Two of these hold a 220 g display, 165 x 100 mm, up against the sloping window of an instrument's housing, one 70 mm to each side of the middle. Seen from the side and measured from the end of the lower housing boss, the upper boss lies 109.6 mm back and 68.2 mm up, both with level ends that look down and take 2.9 mm tapping screws, while the display's back slopes at 32 degrees through a point 54.8 mm back and 40.7 mm up; a foam strip of 12 x 92 x 2 mm goes between and is to be squeezed to 1.4 mm. Electronics 110 mm wide stand 6.3 mm out of the middle of that back, the space is dry, our press brake has a single bend radius of 1.5 mm, and 4,000 pieces are needed a year.

Two level bosses and a display at 32 degrees have to be joined by something that presses evenly on foam. A strip of 1 mm galvanised steel does it with three bends, all at the brake's 1.5 mm radius. Laser and brake need no tool of their own.

The lower tab lies level on its boss, an 11 mm riser brings the strip up behind the display, and a run of 108 mm follows the display's back at 1.4 mm, the foam's squeezed height. The upper tab is level again, so both screws go in along the same direction, through 3.4 mm holes.

The strip is 14 mm wide. That carries the 12 mm foam with 1 mm to spare at each edge and stays 8 mm clear of the electronics. Half the display's weight, 1.1 N, bends the run by 1.1 x 108³ / (48 x 200000 x 1.17) = 0.12 mm. The foam's own push bends it further, so the squeeze that is left is to be tested.

CAD program (FreeCAD, mm):

```python
"""Display strap, drawn in the housing's coordinates: y runs back and z up,
the end of the lower boss is at y = 268.8, z = 182.4, and x = 0 is the strap's middle.
"""

import math

import FreeCAD as App
import Part
from FreeCAD import Vector

WALL = 3
HOOD_SLOPE = 32
SCREEN_Y = 319
SCREEN_Z = 230.5
LCD = (165, 100, 5.7)
BEND_R = 1.5
STRAP_T = 1
STRAP_W = 14
FOAM_GAP = 1.4
SCREEN = App.Placement(Vector(0, SCREEN_Y, SCREEN_Z), App.Rotation(Vector(1, 0, 0), HOOD_SLOPE))


def folded(path, width, thickness):
    """A strip of sheet along its middle line in y and z."""
    radius = BEND_R + thickness / 2
    points = [Vector(-width / 2, y, z) for y, z in path]

    # Points on the middle line with their directions: the ends, and three for each bend
    stations = [(points[0], (points[1] - points[0]).normalize())]
    for before, corner, after in zip(points, points[1:], points[2:]):
        a = (corner - before).normalize()
        b = (after - corner).normalize()
        half = a.getAngle(b) / 2
        setback = radius * math.tan(half)
        inward = (b - a).normalize()
        stations += [
            (corner - a * setback, a),
            (corner + inward * (radius / math.cos(half) - radius), (a + b).normalize()),
            (corner + b * setback, b),
        ]
    stations.append((points[-1], (points[-1] - points[-2]).normalize()))

    right, left = [
        [p + Vector(1, 0, 0).cross(d) * offset for p, d in stations]
        for offset in (-thickness / 2, thickness / 2)
    ]
    left.reverse()

    # Around the profile: along one side, across the end, back along the other
    edges = []
    for side, other in ((right, left), (left, right)):
        for i in range(0, len(side) - 1, 3):
            edges.append(Part.LineSegment(side[i], side[i + 1]).toShape())
            if i + 3 < len(side):
                edges.append(Part.Arc(side[i + 1], side[i + 2], side[i + 3]).toShape())
        edges.append(Part.LineSegment(side[-1], other[0]).toShape())
    profile = Part.Face(Part.Wire(edges))
    return profile.extrude(Vector(width, 0, 0))


def strap_path():
    """The display strap's middle line: tab, riser, the run behind the display, tab."""
    low, high = (SCREEN.multVec(Vector(0, s * (LCD[1] / 2 + 4), -WALL - LCD[2] - FOAM_GAP - STRAP_T / 2)) for s in (-1, 1))
    return [(low.y - 15, low.z - 11), (low.y, low.z - 11), (low.y, low.z), (high.y, high.z), (high.y + 13, high.z)]


STRAP_HOLES = [(strap_path()[0][0] + 5, strap_path()[0][1]), (strap_path()[-1][0] - 5, strap_path()[-1][1])]

strap = folded(strap_path(), STRAP_W, STRAP_T)
for y, z in STRAP_HOLES:
    strap = strap.cut(Part.makeCylinder(3.4 / 2, 2, Vector(0, y, z - 1)))

result = strap
Part.show(result)
```
